- Eight of these, in two rows of four, close the gap between a suction pool cleaner and the floor; 400,000 a year.
- Each turns freely on an acetal drum that doesn't spin: 48 mm across at mid-length, 43 mm long, tapering 0.6° a side. A flange 50.4 mm across and 1.5 mm thick ends its wide side.
- The drums follow one another every 43.5 mm.
- The drum's axis floats between 23 and 39 mm above the floor.
- On a level floor a fixed skirt stands 27.8 mm from that axis, and the drum swings up to 6.4 mm away from it as it rises; water leaking past it is lost suction.
- It rolls over grit, tile and drain covers, in chlorinated water, without grease.

This is a plain tube, so the fits decide it. At 54 mm outside it runs 0.8 mm from the skirt on a level floor, close enough to limit the leak. Over a bump that gap opens, to about 7 mm at the top of the drum's swing. Because the drum floats, the roller still reaches the floor at that size.

Polypropylene is cheap, stands chlorine and runs on acetal without grease. The bore follows the drum's 0.6 degree taper with 0.15 mm of clearance all round, so the draft that the mould needs costs no extra play. The wall is about 2.9 mm at mid-length.

A recess 1.7 mm deep at the wide end takes the drum's flange. The flange then lies flush and keeps the next roller off. At 43 mm long the rollers leave gaps of only 0.5 mm in the row. The outside is widest in the middle, where the mould parts, and falls by 0.2 mm to rounded ends.

CAD program (FreeCAD, mm):

```python
"""Roller. A plain tube. The recess at +z takes its carrier's flange, which also keeps the next roller off."""

import math
import FreeCAD as App
import Part
from FreeCAD import Vector

FINE_DRAFT = 0.6
ROLLER_D = 54
ROLLER_L = 43
CARRIER_D = 48
CARRIER_FLANGE = (50.4, 1.5)


def slope(degrees):
    return math.tan(math.radians(degrees))


def outline(*corners):
    """A face in the XZ plane through corners (u, v), or (u, v, radius) where one is rounded."""
    points, turns = [Vector(c[0], 0, c[1]) for c in corners], []
    for k, (corner, point) in enumerate(zip(corners, points)):
        if len(corner) == 2:
            turns.append([point])
            continue
        back, ahead = (points[k - 1] - point).normalize(), (points[(k + 1) % len(points)] - point).normalize()
        half = back.getAngle(ahead) / 2
        leg = corner[2] / math.tan(half)
        middle = (back + ahead).normalize() * (corner[2] * (1 / math.sin(half) - 1))
        turns.append([point + back * leg, point + middle, point + ahead * leg])
    edges = []
    for turn, following in zip(turns, turns[1:] + turns[:1]):
        if len(turn) == 3:
            edges.append(Part.Arc(*turn).toShape())
        edges.append(Part.LineSegment(turn[-1], following[0]).toShape())
    return Part.Face(Part.Wire(edges))


r, z, (flange, thick) = ROLLER_D / 2, ROLLER_L / 2, CARRIER_FLANGE
bore, lean, step = CARRIER_D / 2 + 0.15, z * slope(FINE_DRAFT), z - thick - 0.2
profile = outline((r, 0), (r - 0.2, z, 0.8), (flange / 2 + 0.25, z), (flange / 2 + 0.2, step), (bore + lean, step), (bore - lean, -z),
                  (r - 0.2, -z, 0.8))
roller = profile.revolve(Vector(0, 0, 0), Vector(0, 0, 1), 360)

result = roller
Part.show(result)
```
